- Joins a walking toy's middle leg to its body so that the leg can swing and lift at once. Two per toy, 200,000 a year.
- Datum: the upright swing axis, at the height of the lift axis.
- Body: 2.4 mm holes on the swing axis, starting 3.5 mm below (to 7.1 mm) and 3.5 mm above (to 5.5 mm). Swing 16° each way.
- Leg: a hub 5.0 mm in diameter and 3.5 mm wide on a level 1.5 mm steel pin, knurled under its head, 2.5 mm outboard. Lift 11° each way.
- The leg's inner lever, 4.5 mm deep at its root, 3.8 mm at the swing axis and 3.4 mm at 1.3 mm beyond it, runs inward from the hub across the swing axis to a crank.
- Up to 34 cycles a second, greased, in household dust.
- Worst load, a child's pinch: the pin is pushed up with 54 N and inward with 15 N.

The leg's lever has to pass straight through the swing axis, so there can be no shaft there. I make a frame round a window instead, with a short 2.2 mm peg above and below it.

The frame is 5.8 mm wide and 6.7 mm high, which leaves 0.15 mm of end play at top and bottom. The window is about 3.7 × 5.1 mm: just wider than the leg's hub, and high enough for the lever at 11° of lift. Two ears, each about 1 mm thick, reach outboard and hold the pin in a 1.485 mm hole, a press fit.

Acetal suits pegs that rub in plain holes 34 times a second. The mould parts through the pegs, and a single side pin forms the holes in both ears, so they line up. The bridges over and under the window are only about 0.8 mm thick; they are what I would watch in a pinch test.

CAD program (FreeCAD, mm):

```python
"""Hip yoke. Swings on its two pegs, and carries the middle leg's lift pin between its ears.

z is measured from the floor, so the brief's datum lies at z = HIP_Z; +x points outboard.
"""

import math
import FreeCAD as App
import Part
from FreeCAD import Vector

DRAFT = 1.0  # degrees
HIP_Z = 20.5  # height of the lift axis above the floor
LIFT_OUT = 2.5  # from the swing axis out to the lift axis
FINE_PLAY = 0.1  # at each side of the leg's hub
GRIP = 0.015  # on the plain diameter of a knurled press fit
LEAD_IN = 0.3
PEG = 2.2
PEG_FOOT = 13.7
YOKE_PEG_TOP = 25.7
LIFT_HUB_W = 3.5
YOKE = (1.3, 2.9, 3.35)  # half sizes of its frame
YOKE_WINDOW = (LIFT_HUB_W / 2 + FINE_PLAY, 2.55)  # half width and height
YOKE_EAR_R = 1.9
HIP_PIN_D = 1.5


def rectangle(x, w, h):
    """An upright rectangular wire across the x axis, from its half width and height."""
    corners = [(-w, -h), (w, -h), (w, h), (-w, h), (-w, -h)]
    return Part.makePolygon([Vector(x, y, HIP_Z + z) for y, z in corners])


def drafted(w, h, x0, x1, draft):
    """A prism on the rectangle at x0 that narrows toward x1."""
    closing = abs(x1 - x0) * math.tan(math.radians(draft))
    return Part.makeLoft([rectangle(x0, w, h), rectangle(x1, w - closing, h - closing)], True, True)


def peg(d, root, tip):
    """An upright peg with a lead-in at its tip."""
    way = math.copysign(1, tip - root)
    axis = Vector(0, 0, way)
    shank = Part.makeCylinder(d / 2, abs(tip - root) - LEAD_IN, Vector(0, 0, root), axis)
    end = Part.makeCone(d / 2, d / 2 - LEAD_IN, LEAD_IN, Vector(0, 0, tip - way * LEAD_IN), axis)
    return shank.fuse(end)


def hip_pin_hole():
    """Through both ears, with a lead-in on the +y side."""
    r = (HIP_PIN_D - GRIP) / 2
    mouth, inward = YOKE[1], Vector(0, -1, 0)
    lead_in = Part.makeCone(r + LEAD_IN, r, LEAD_IN, Vector(LIFT_OUT, mouth, HIP_Z), inward)
    hole = Part.makeCylinder(r, 2 * mouth + 0.5 - LEAD_IN, Vector(LIFT_OUT, mouth - LEAD_IN, HIP_Z), inward)
    return hole.fuse(lead_in)


def yoke_window():
    w, h = (half + 0.05 for half in YOKE_WINDOW)
    return drafted(w, h, LIFT_OUT + YOKE_EAR_R + 0.5, -YOKE[0], DRAFT / 2)


depth, width, height = YOKE
reach = LIFT_OUT + YOKE_EAR_R
side = width + 1

points = [
    (-depth, -height),
    (depth, -height),
    (LIFT_OUT + 1.15, -1.45),
    (LIFT_OUT + 1.15, 1.45),
    (depth, height),
    (-depth, height),
    (-depth, -height),
]
profile = Part.Face(Part.makePolygon([Vector(x, -side, HIP_Z + z) for x, z in points]))
body = profile.extrude(Vector(0, 2 * side, 0))
ear = Part.makeCylinder(YOKE_EAR_R, 2 * side, Vector(LIFT_OUT, -side, HIP_Z), Vector(0, 1, 0))
yoke = body.fuse(ear).removeSplitter()

frame = drafted(width, height + 1, 0, reach + 1, DRAFT / 2).fuse(
    drafted(width, height + 1, 0, -depth, DRAFT / 2)
)
yoke = yoke.common(frame)
yoke = yoke.multiFuse([peg(PEG, HIP_Z, tip) for tip in (PEG_FOOT, YOKE_PEG_TOP)]).removeSplitter()
yoke = yoke.cut(yoke_window())
yoke = yoke.cut(hip_pin_hole())

result = yoke.removeSplitter()
Part.show(result)
```
